This body carries 315 bar oil between two flat faces 48.5 mm apart and houses two throttle units; 5,000 are needed a year, no wider than 80 mm. From its centre (x across, y along), M6 bolts pass at (±23, ±27) and vertical ports lie at P (-16.7, 0), A/B (-1.6, ∓10.3) and T (9.5, ±23.8), 11.2 mm at most.

The units enter from end faces at y = ±76, on mid-height axes at x = -2. Measured inward from each end face, fully open, an M27 x 2 collar fills 0 to 9 mm, its spindle's shoulder lies at 15, a 15.97 mm sealed piston ends at 33.5 and a 9.49 mm spool's nose at 63.5. All advance 10 mm to a stop that shuts the line; the spool can also retreat 10. Upper-port pressure must reach the spool's back, lower-port pressure its nose. Thrust is 6.3 kN. Each end takes a plate with M3 screws on 30.5 x 22 mm.

The body needs tight bores, sound walls and little waste, so it is ductile iron, sand cast solid and then machined. The sides have 1 degree of draft from mid-height. Only a 40 mm wide boss surrounds each thread; the 69 mm width is kept for the 88 mm long middle, where the ports and bolts are.

Each end has one stepped bore: M27 thread 22 mm deep, a stop shoulder at 25, a 16 mm seal bore to 44 and a 9.5 mm spool bore to 71.5. A 10 mm undercut follows, where the hone runs out. The two undercuts are 3 mm apart; 315 bar on one side bends that wall to 0.75 x 31.5 x 5² / 3² = 66 MPa.

A and B are 8 mm, so the spool can cover them. The 7.5 mm tank ports leave 3 mm to the spool bore. Two slanted 2 mm drillings per line carry pressure to the spool's back and nose. Lead-ins protect the seal and guide the spool.

CAD program (build123d, mm):

```python
"""Body."""

from math import cos, radians, sin, tan
from build123d import *

BOLT_GRID, BOLT_HOLE = (46, 54), 6.6
CHANNEL_X, CHANNEL_Y, CHANNEL_D = -1.6, 10.3, 8
TANK_X, TANK_Y, TANK_D = 9.5, 23.8, 7.5
PORTS = {  # x, y, diameter
    "P": (-16.7, 0, 10),
    "A": (CHANNEL_X, -CHANNEL_Y, CHANNEL_D),
    "B": (CHANNEL_X, CHANNEL_Y, CHANNEL_D),
    "TA": (TANK_X, -TANK_Y, TANK_D),
    "TB": (TANK_X, TANK_Y, TANK_D),
}
HEIGHT, LENGTH = 48.5, 152
BLOCK_W, BLOCK_L, BLOCK_X, BLOCK_R = 69, 88, -0.5, 3
BOSS_W, BOSS_R, AXIS_X = 40, 7, -2
DRAFT = 1  # both ways from a parting at half height
SWELL = HEIGHT / 2 * tan(radians(DRAFT))
EDGE = 0.4
THREAD_D, PITCH, THREAD_DEPTH = 27, 2, 22  # ISO 261 M27x2
CORE_D, CORE_DEPTH = THREAD_D - PITCH, 25
SEAL_BORE, SEAL_DEPTH = 16, 44  # 315 bar push the spindle out with 6.3 kN
SPOOL_BORE, SPOOL_DEPTH = 9.5, 71.5  # leaves a wall of 3 to the tank port
POCKET_D, POCKET_DEPTH = 10, 74.5  # an undercut, in which the hone runs out
LEAD, SPOOL_LEAD, LEAD_ANGLE = 0.5, 0.8, 30
LEAD_L, SPOOL_LEAD_L = (lead / tan(radians(LEAD_ANGLE)) for lead in (LEAD, SPOOL_LEAD))
CONE_ANGLE = 20
CONE_SLOPE = tan(radians(CONE_ANGLE))
FUNNEL_R = SPOOL_BORE / 2 + SPOOL_LEAD
FUNNEL_DEPTH = SEAL_DEPTH + (SEAL_BORE / 2 - FUNNEL_R) * CONE_SLOPE
PILOT_D, BREAK_THROUGH = 2, 0.6
SPRING_PILOT_R, NOSE_PILOT_R = 6.8, 2
SCREW_GRID = (30.5, 22)
SCREW_D = 3
SCREW_PITCH = 0.5
TAP_DEPTH, TAP_DRILL_DEPTH = 7.5, 9.5


def grid(size):
    """The four corners of a hole pattern about its middle."""
    return [(i * size[0] / 2, j * size[1] / 2) for i in (-1, 1) for j in (-1, 1)]


def drill_point(d, angle=118):
    return d / 2 / tan(radians(angle / 2))


def drilled(d, depth):
    """Half section of a blind hole that ends in the drill's point."""
    return [(0, 0), (d / 2, 0), (d / 2, -depth), (0, -depth - drill_point(d))]


def turned(section):
    """A half section of (radius, z) revolved about z."""
    with BuildPart() as solid:
        with BuildSketch(Plane.XZ):
            with BuildLine():
                Polyline(section, close=True)
            make_face()
        revolve(axis=Axis.Z)
    return solid.part


def end_face(side):
    """The body's end A (-1) or B (1), with z pointing out and y up."""
    return Plane((AXIS_X, side * LENGTH / 2, 0), x_dir=(-side, 0, 0), z_dir=(0, side, 0))


def casting(stock=0):
    """The block and its two bosses, with stock on both faces and both ends."""
    with BuildPart() as blank:
        with BuildSketch() as parting:
            with Locations((BLOCK_X, 0)):
                RectangleRounded(BLOCK_W + 2 * SWELL, BLOCK_L + 2 * SWELL, BLOCK_R + SWELL)
            with Locations((AXIS_X, 0)):
                Rectangle(BOSS_W + 2 * SWELL, LENGTH + 2 * stock + 4 * SWELL)
            roots = parting.vertices().sort_by_distance((AXIS_X, 0, 0))[:4]
            fillet(roots, BOSS_R - SWELL)
        extrude(amount=HEIGHT / 2 + stock, both=True, taper=DRAFT)
    return blank.part


def nose_pilot(side):
    """Axis and depth of the drilling from the channel's lower mouth to the middle of the pocket."""
    pocket = Vector(CHANNEL_X, side * (LENGTH - SPOOL_DEPTH - POCKET_DEPTH) / 2, -POCKET_D / 2)
    way = Vector(0, 0, 1).rotate(Axis.X, side * CONE_ANGLE)
    length = (CHANNEL_Y - NOSE_PILOT_R - abs(pocket.Y)) / sin(radians(CONE_ANGLE))
    return Axis(pocket - way * length, way), round(length + BREAK_THROUGH, 1)


def spring_pilot(side):
    """Axis and depth of the drilling that rises from the seal bore's floor to the channel's upper half."""
    floor = LENGTH / 2 - SEAL_DEPTH - (SEAL_BORE / 2 - SPRING_PILOT_R) * CONE_SLOPE
    way = Vector(0, -side, 0).rotate(Axis.X, -side * CONE_ANGLE)
    length = (floor - CHANNEL_Y) / cos(radians(CONE_ANGLE))
    return Axis((AXIS_X, side * floor, SPRING_PILOT_R), way), round(length)


blank = casting()
stepped_bore = turned([
    (0, 0), (THREAD_D / 2, 0), (THREAD_D / 2, -THREAD_DEPTH),
    (CORE_D / 2, -THREAD_DEPTH), (CORE_D / 2, -CORE_DEPTH),
    (SEAL_BORE / 2 + LEAD, -CORE_DEPTH), (SEAL_BORE / 2, -CORE_DEPTH - LEAD_L), (SEAL_BORE / 2, -SEAL_DEPTH),
    (FUNNEL_R, -FUNNEL_DEPTH), (SPOOL_BORE / 2, -FUNNEL_DEPTH - SPOOL_LEAD_L), (SPOOL_BORE / 2, -SPOOL_DEPTH),
    (POCKET_D / 2, -SPOOL_DEPTH), (POCKET_D / 2, -POCKET_DEPTH), (0, -POCKET_DEPTH)])
tap_drill = turned(drilled(SCREW_D - SCREW_PITCH, TAP_DRILL_DEPTH))
with BuildPart() as body:
    add(blank)
    # Faced ends, and broken edges round the four machined faces
    Box(2 * BLOCK_W, LENGTH, 2 * HEIGHT, mode=Mode.INTERSECT)
    chamfer((body.faces().filter_by(Axis.Z) + body.faces().filter_by(Axis.Y)).edges(), EDGE)
    # Bolt holes and ports
    with Locations(grid(BOLT_GRID)):
        Hole(BOLT_HOLE / 2)
    for x, y, d in PORTS.values():
        with Locations((x, y)):
            Hole(d / 2)
    for side in (-1, 1):
        with Locations(end_face(side)):
            add(stepped_bore, mode=Mode.SUBTRACT)
            with Locations(grid(SCREW_GRID)):
                add(tap_drill, mode=Mode.SUBTRACT)
                Hole(SCREW_D / 2, TAP_DEPTH)
        for axis, depth in (spring_pilot(side), nose_pilot(side)):
            with BuildSketch(Plane(axis.position, z_dir=axis.direction)):
                Circle(PILOT_D / 2)
            extrude(amount=depth, mode=Mode.SUBTRACT)

result = body.part
```
